For a positioner's tailstock, design the housing of the idler bearings, a unit that is built on the bench and slid in from the rear. Positions are along the idler axis from the tailstock's front end.

Two ball bearings, 70 x 110 x 20 mm, are clamped on the spindle at 30 to 50 mm and 150 to 170 mm. The spindle must be free to move 1 mm each way when the workpiece grows with heat, and no further. An insulating collar with a 140 mm bore reaches from 58 to 94 mm, and its rear face, 194 mm across, takes the thrust of eight M8 screws. These sit on a 170 mm circle, the first at 22.5°, in sleeves 11 mm outside.

A cap closes the rear at 174 mm. It has a 109.9 mm spigot 3 mm long and four M6 screws on a 125 mm circle, the first at 0°. Tilt is up to 2.3 kN m, with 3.6 kN across. We need 60 a year.

Two bearing seats in line, with a flange square to them, are a turning job, finished by grinding. The material is C45.

The bearings' centres are 120 mm apart, so the worst load on one is 2,300 / 0.12 + 1,800 = 21 kN. The wall round them is 15 mm thick.

Heat growth sets the bore. Both seats are 110 mm H7, so the outer rings can slide. Between them the bore narrows to 102 mm. Its rear shoulder is at 149 mm, 1 mm before the rear bearing, and the cap's spigot stops 1 mm behind it. The front shoulder is 3 mm away from its bearing, so only the rear one ever limits the movement.

The outside is 139.9 mm where it enters the collar. The flange, 194 x 10 mm, bears on the collar at 94 mm and has eight 11.2 mm holes for the sleeves. Four M6 threads, 15 mm deep, sit in the middle of the rear wall.

CAD program (CadQuery, mm):

```python
"""Bearing cartridge."""

import cadquery as cq

PITCH = {4: 0.7, 5: 0.8, 6: 1, 8: 1.25, 10: 1.5, 12: 1.75}
TAP_DRILL = {4: 3.3, 5: 4.2, 6: 5, 8: 6.8, 10: 8.5, 12: 10.2}
EDGE = 0.6  # chamfer of turned edges and lead-ins
PILOT_PLAY = 0.1

WALL_Z, WALL_T = 58, 30  # front of the tailstock's wall that holds the insulating collar, and its thickness under the collar's flange
WALL_BACK = WALL_Z + WALL_T
BOLTED_T = 10
COLLAR_T = 6
SLEEVE_HOLE = 11.2
IDLER_BEARING, BEARING_Z = (70, 110, 20), [30, 150]  # 6014-2RS
FLOAT = 1  # each way, for the heat growth of the workpiece
CARTRIDGE_D, CARTRIDGE_FLANGE, CARTRIDGE_CIRCLE, CARTRIDGE_WAIST = 140, 194, 170, 102
CARTRIDGE_FRONT, CARTRIDGE_BACK, CARTRIDGE_SEAT = 24, 174, WALL_BACK + COLLAR_T
LID_CIRCLE = 125
LID_TAP = 15


def drill_depth(thread, depth):
    """A blind thread is drilled three pitches deeper."""
    return depth + 3 * PITCH[thread]


cartridge = (
    cq.Workplane("XY", origin=(0, 0, CARTRIDGE_FRONT))
    .circle((CARTRIDGE_D - PILOT_PLAY) / 2)
    .extrude(CARTRIDGE_SEAT - CARTRIDGE_FRONT)
    .faces(">Z").workplane()
    .circle(CARTRIDGE_FLANGE / 2)
    .extrude(BOLTED_T)
    .faces(">Z").workplane()
    .circle(CARTRIDGE_D / 2)
    .extrude(CARTRIDGE_BACK - CARTRIDGE_SEAT - BOLTED_T)
)

# waist and bearing seats
cartridge = (
    cartridge
    .faces(">Z").workplane()
    .hole(CARTRIDGE_WAIST)
    .faces(">Z").workplane()
    .hole(IDLER_BEARING[1], CARTRIDGE_BACK - (BEARING_Z[1] - FLOAT))
    .faces("<Z").workplane()
    .hole(IDLER_BEARING[1], BEARING_Z[0] + IDLER_BEARING[2] + 3 * FLOAT - CARTRIDGE_FRONT)
)

# standing edges: both ends, the flange and the waist
cartridge = cartridge.faces("<Z or >Z").edges().chamfer(EDGE)
cartridge = (
    cartridge.edges("%CIRCLE")
    .filter(lambda e: round(2 * e.radius(), 3) in (CARTRIDGE_FLANGE, CARTRIDGE_WAIST))
    .chamfer(EDGE)
)

# flange screws and lid threads
cartridge = (
    cartridge
    .faces(">Z").workplane(offset=CARTRIDGE_SEAT + BOLTED_T - CARTRIDGE_BACK)
    .polarArray(CARTRIDGE_CIRCLE / 2, 22.5, 360, 8)
    .hole(SLEEVE_HOLE, BOLTED_T)
    .faces(">Z").workplane()
    .polarArray(LID_CIRCLE / 2, 0, 360, 4)
    .hole(TAP_DRILL[6], drill_depth(6, LID_TAP))
    .faces(">Z").workplane()
    .polarArray(LID_CIRCLE / 2, 0, 360, 4)
    .hole(6, LID_TAP)
)

result = cartridge
```
